The payload of a linear axis, 1,000 kg with its centre of gravity up to 300 mm up, bolts to this plate. Measure y from the edge that faces the neighbouring drive plate, x from the midline, in mm.

Four runner blocks carry it at x ±70, y 48.5 and 251.5, each with M6 threads on 35 × 35. The left blocks locate the plate by their outer sides, at x −94. The inner blocks' grease nipples lie at y 98.5, 6 mm below the plate's underside, and need a 15 mm coupler from either side. The payload takes four M10 screws at x ±41, y 91 and 209, and sits flat on top.

The drive plate ends at y −22. A bar just below both plates links them: it has M8 threads at x −10 and −26, y −11, screwed from above, and a crosswise key, 10 × 32 and 3 proud, at y 15. The drive plate's own tongue takes the gap from x 1 to 35 and up to y −2, its corners rounded to 8.5 mm. The link passes up to 10.5 kN.

Bending is mild here: each payload screw row stands 29 mm inside its rail, so under the weight alone 4,905 N × 29 mm over a section 300 × 22 mm is about 6 MPa. A hard stop asks more: 10.5 kN at 322 mm above the link tips the payload, and with the block rows 203 mm apart, the leading row takes 16.7 kN on top of its 4.9 kN of weight. The nearest payload screws stand 42.5 mm from it along the travel, so 21.6 kN × 42.5 mm over 200 × 19.5 mm, with the screw holes and grease ways taken off, is about 72 MPa. C45 yields at about 300 MPa. The 22 mm are there for the threads and the sunk screws. M10 gets more than two diameters, and the M6 heads disappear into 9 mm counterbores with 13 mm of steel left below them.

I mill the plate from C45, 220 × 300 mm, and blacken it. A lip 3 mm deep along the left underside rests against the blocks and sets the plate square. Two ways, 20 mm wide and 2.5 mm deep, open the underside to the grease coupler.

A tongue, 34 mm wide and only 6 mm thick, reaches 20 mm into the gap. The M8 heads sit on it below the plate's top, and it keeps to its own half but for the rounding at its root, which runs out at x 7.5 and clears the drive plate's rounded tongue by 2 mm. The key has a tight slot along the travel and 2 mm of float at each end, so it carries the thrust without fighting the lip.

The part in build123d (millimetres):

```python
"""Load plate."""

from build123d import *

CLEAR = {4: 4.5, 5: 5.5, 6: 6.6, 8: 9}
SINK_D = {5: 10, 6: 11, 8: 15}  # counterbores
EDGE_BREAK = 0.5  # on cut edges that a hand meets
RAIL_X = 70
BLOCK_W = 48
BLOCK_L = 84
BLOCK_SCREWS = 35
KEY_B = 10
KEY_L = 32
KEY_WAY = 3.3
PLATE_W, PLATE_T, PLATE_EDGE, PLATE_SINK, PLATE_GAP = 220, 22, 1, 9, 22
LIP_X, LIP_H = -RAIL_X - BLOCK_W / 2, 3  # datum edge under the left side, for the master rail's blocks
PLATE_R, LIP_RUN_OUT = 1.5, 4  # upright corners; the break of the lower edges ends so far before the lip
GUN_WAY, GUN_WAY_DEEP = 20, 2.5  # from each inner nipple to the plate's edge, for a grease coupler of 15
LOAD_L = 300
LOAD_BLOCKS = (48.5, 251.5)
TOOL_HOLES = (82, 118)
TOOL_MOUTH = 11
TONGUE_X, TONGUE_L, TONGUE_T, TONGUE_R, TONGUE_HOLES = (1, 35), 20, 6, 8.5, (10, 26)  # each plate's tongue, low in the gap, takes two screws from above
TIE_KEY_IN = 15
TIE_KEY_FLOAT = 2
SIDES = (-1, 1)


def block_holes(rows):
    return [(side * RAIL_X + i * BLOCK_SCREWS / 2, y + j * BLOCK_SCREWS / 2) for y in rows for side in SIDES for i in SIDES for j in SIDES]


def gun_ways(rows, way):
    """Where the ways to the inner blocks' nipples open in a plate's edges."""
    return [(side * PLATE_W / 2, y - way * NIPPLE_Y) for y in rows[::way][1:] for side in SIDES]


def tool_holes(y):
    return [(i * TOOL_HOLES[0] / 2, y + j * TOOL_HOLES[1] / 2) for i in SIDES for j in SIDES]


def at_gap(length, way, points):
    """Points given from the middle of a plate's edge at the gap, which lies at its far (1) or near (-1) end."""
    return [(way * x, length * (way > 0) + way * y) for x, y in points]


TONGUE = [(TONGUE_X[1], 0), (TONGUE_X[1], TONGUE_L), (TONGUE_X[0], TONGUE_L), (TONGUE_X[0], 0)]
TONGUE_SCREWS = [(x, PLATE_GAP / 2) for x in TONGUE_HOLES]
ELBOW_NIPPLE = (9, 12.5, 90, 8, 4.5)  # on the inner blocks, greased from the side
NIPPLE_Y = BLOCK_L / 2 + ELBOW_NIPPLE[3]  # from the middle of the block
length = LOAD_L
rows = LOAD_BLOCKS
tool_y = LOAD_L / 2
way = -1

with BuildPart() as plate:
    Box(PLATE_W, length, PLATE_T, align=(Align.CENTER, Align.MIN, Align.MIN))
    fillet(plate.edges().filter_by(Axis.Z), PLATE_R)
    chamfer(plate.edges().group_by(Axis.Z)[-1], PLATE_EDGE)
    with BuildSketch() as tongue:
        Polygon(*at_gap(length, way, [(-RAIL_X, -TONGUE_L), (RAIL_X, -TONGUE_L), (RAIL_X, 0), *TONGUE, (-RAIL_X, 0)]), align=None)
        fillet(tongue.vertices().filter_by(lambda v: abs(v.X) < RAIL_X - 1), TONGUE_R)
    extrude(amount=TONGUE_T)
    chamfer(plate.edges().group_by(Axis.Z)[0], EDGE_BREAK)
    for x, depth in ((LIP_X + LIP_RUN_OUT, 0), (LIP_X, LIP_H)):  # the land beside the lip, and the lip
        with BuildSketch(Plane.XY.offset(EDGE_BREAK)):
            RectangleRounded(PLATE_W, length, PLATE_R, align=(Align.CENTER, Align.MIN))
            with Locations((x, 0)):
                Rectangle(PLATE_W, length, align=(Align.MAX, Align.MIN), mode=Mode.INTERSECT)
        extrude(amount=-EDGE_BREAK - depth)
    with BuildSketch(Plane.XY.offset(GUN_WAY_DEEP)):
        with Locations(*gun_ways(rows, way)):
            SlotCenterToCenter(PLATE_W - 2 * RAIL_X, GUN_WAY)
    extrude(amount=-GUN_WAY_DEEP - LIP_H, mode=Mode.SUBTRACT)
    chamfer(plate.edges().group_by(Axis.Z)[0], EDGE_BREAK)
    with Locations(Plane.XY.offset(PLATE_T)):
        with Locations(*block_holes(rows)):
            CounterBoreHole(CLEAR[6] / 2, SINK_D[6] / 2, PLATE_SINK)
            CounterSinkHole(SINK_D[6] / 2, SINK_D[6] / 2 + EDGE_BREAK, PLATE_SINK, 90)
        with Locations(*tool_holes(tool_y)):
            CounterSinkHole(10 / 2, TOOL_MOUTH / 2, counter_sink_angle=90)
    with Locations(*at_gap(length, way, TONGUE_SCREWS)):
        Hole(CLEAR[8] / 2)
    with BuildSketch():
        with Locations(*at_gap(length, way, [(0, -TIE_KEY_IN)])):
            SlotOverall(KEY_L + 2 * TIE_KEY_FLOAT, KEY_B)
    extrude(amount=KEY_WAY, mode=Mode.SUBTRACT)

result = plate.part
```
